- Top of the torso frame of a small soccer robot; 4 a year.
- Datum: neck axis on the deck's top face; x sideways, y rearward, mm.
- Neck servo stands on it: M2.5 at x ±15, y -6.3 and 27.7. Its 22 wide lid sinks in 2 deep, y -11 to 31.
- Side walls, y -15 to 58: inner faces 121.7 apart. M3 screws enter sideways, 10.5 below the top: at y -4 and 48 through the walls, at y -27 through the front cover, at y 66 through the rear cover.
- Front cover: M3 from above at (±48, -22).
- Lifting hoop: M5 ends at (±53, 64). It pulls with 33 N upward, or with 17 N rearward at its top, 120 above the deck, when the fallen robot is raised.
- Board above, M3: 57 x 22 round (0, 56).
- Boards below, M3: warm regulator, 44 x 28 round (13, 50); 24 x 62 round (-31, 15); two holes at x 44, y -15 and 7.
- It slides in from behind, 0.5 under shoulder servos that reach back to y 39.
- Falls press 1,600 N on its front edge at y -37, and 800 N on each rear corner at y 72.

The deck ties two walls together, carries four boards and takes the blow of a fall on its edge. One folded tray does all three: 1.5 mm 5052-H32, laser-cut, with a 16 mm lip down each side.

The lips take the sideways screws in clinch nuts and stiffen the sheet. The tray runs from y -37 to 72, so that both blows meet sheet edge-on. At the front that is 1,600 N / (1.5 x 121 mm) = 9 MPa.

Raising the fallen robot by its hoop bends the sheet at each end with 17 N x 120 mm / 2 = 1,020 N mm. Round a nut of 4 mm radius that is about 1,020 / (4 x 1.5²) = 113 MPa, and 5052-H32 yields at some 190.

Only 0.5 mm is free under the shoulder servos, so nothing may stand up there. The posts for the lower boards are pressed in from above and end flush, and the upper board's posts lie behind the servos. All posts and clinch nuts share one 4.2 mm hole.

The neck servo's lid sinks into a 22.6 mm wide window, which leaves its flanges flat on the sheet. A 22 x 16 mm opening over the regulator lets its warm air out.

The part in CadQuery (millimetres):

```python
"""Shoulder deck, drawn lips up with its top face on z = 0. It is fitted turned over about y, so x here is -x in the brief."""

import cadquery as cq

SERVO_W = 35.6
FLANGE_SPAN = 31.5
LID_W = 22
LID_TAIL = 31
HOLE_PITCH, HOLE_EDGE, FIRST_ROW = 17, 2.8, 6.3
HOLE_X = SERVO_W / 2 - HOLE_EDGE
ROWS = [FIRST_ROW - k * HOLE_PITCH for k in range(3)]
CORNER_HOLES = [(s * HOLE_X, y) for s in (1, -1) for y in ROWS[::2]]
DISC_SPAN = 41.8
DISC_FACE = DISC_SPAN / 2
FLANGE_FACE = FLANGE_SPAN / 2
CHANNEL_T = 1.5
M25_CLEAR = 2.7
M5_CLEAR = 5.3
CLINCH_HOLE = 4.2
LID_CLEAR = 0.3
SHOULDER_DISC_X = 66
PITCH_X = SHOULDER_DISC_X - DISC_FACE
WALL_X = PITCH_X + FLANGE_FACE  # the walls' outer face
FRAME_FRONT = -37
FRAME_REAR = 72
LIP_H, LIP_HOLE = 16, 10.5
FRONT_SCREW, WALL_SCREWS, REAR_SCREW = -27, (-4, 48), 66
TOP_SCREWS = [(s * 48, -22) for s in (1, -1)]
HOOP_X = 53
HOOP_Y = 64  # 7 behind all that the head's camera sweeps as the neck servo turns it
REGULATOR_HOLES = (44, 28)
REGULATOR_AT = (13, 50)
ADAPTER_HOLES = (0, 22)
ADAPTER_AT = (44, -4)
POWER_HOLES = (24, 62)
POWER_AT = (-31, 15)
HUB_HOLES = (57, 22)
HUB_AT = (0, 56)


def grid(size, at=(0, 0)):
    """The corners of a hole pattern; two holes if one side is 0."""
    return sorted({(at[0] + i * size[0] / 2, at[1] + k * size[1] / 2) for i in (1, -1) for k in (1, -1)})


def round_holes(spots, d):
    return cq.Workplane("XY").pushPoints(spots).circle(d / 2).extrude(CHANNEL_T)


def window(width, length, radius, at):
    """A round-cornered opening through the deck."""
    return (
        cq.Workplane("XY", origin=(*at, 0))
        .box(width, length, CHANNEL_T, centered=(True, True, False))
        .edges("|Z")
        .fillet(radius)
    )


def lid_window(at=(0, 0)):
    """The opening that a servo's lid stands in, tail toward +y."""
    return window(
        LID_W + 2 * LID_CLEAR,
        LID_TAIL + LID_W / 2 + 2 * LID_CLEAR,
        2,
        (at[0], at[1] + (LID_TAIL - LID_W / 2) / 2),
    )


FRAME_SCREWS = (FRONT_SCREW, *WALL_SCREWS, REAR_SCREW)
UNDER_DECK_POSTS = grid(REGULATOR_HOLES, REGULATOR_AT) + grid(ADAPTER_HOLES, ADAPTER_AT) + grid(POWER_HOLES, POWER_AT)


def frame_tray(t):
    """A U of sheet: the base's outer face on z = 0, its lips with round corners and a row of holes."""
    length = FRAME_REAR - FRAME_FRONT
    inside = (
        cq.Workplane("XY", origin=(0, FRAME_FRONT, t))
        .box(2 * (WALL_X - t), length, LIP_H, centered=(True, False, False))
        .edges("|Y and <Z")
        .fillet(t)
    )
    screws = (
        cq.Workplane("YZ")
        .pushPoints([(y, LIP_HOLE) for y in FRAME_SCREWS])
        .circle(CLINCH_HOLE / 2)
        .extrude(WALL_X + 1, both=True)
    )
    return (
        cq.Workplane("XY", origin=(0, FRAME_FRONT, 0))
        .box(2 * WALL_X, length, LIP_H, centered=(True, False, False))
        .edges("|Y and <Z")
        .fillet(2 * t)
        .cut(inside)
        .edges("|X and >Z")
        .fillet(2)
        .cut(screws)
    )


deck = (
    frame_tray(CHANNEL_T)
    .cut(lid_window())
    .cut(round_holes([(u, -v) for u, v in CORNER_HOLES], M25_CLEAR))
    .cut(round_holes([(-x, y) for x, y in UNDER_DECK_POSTS + grid(HUB_HOLES, HUB_AT) + TOP_SCREWS], CLINCH_HOLE))
    .cut(round_holes([(s * HOOP_X, HOOP_Y) for s in (1, -1)], M5_CLEAR))
    .cut(window(22, 16, 5, (-8, REGULATOR_AT[1])))  # the regulator's warm air leaves here
)

result = deck
```
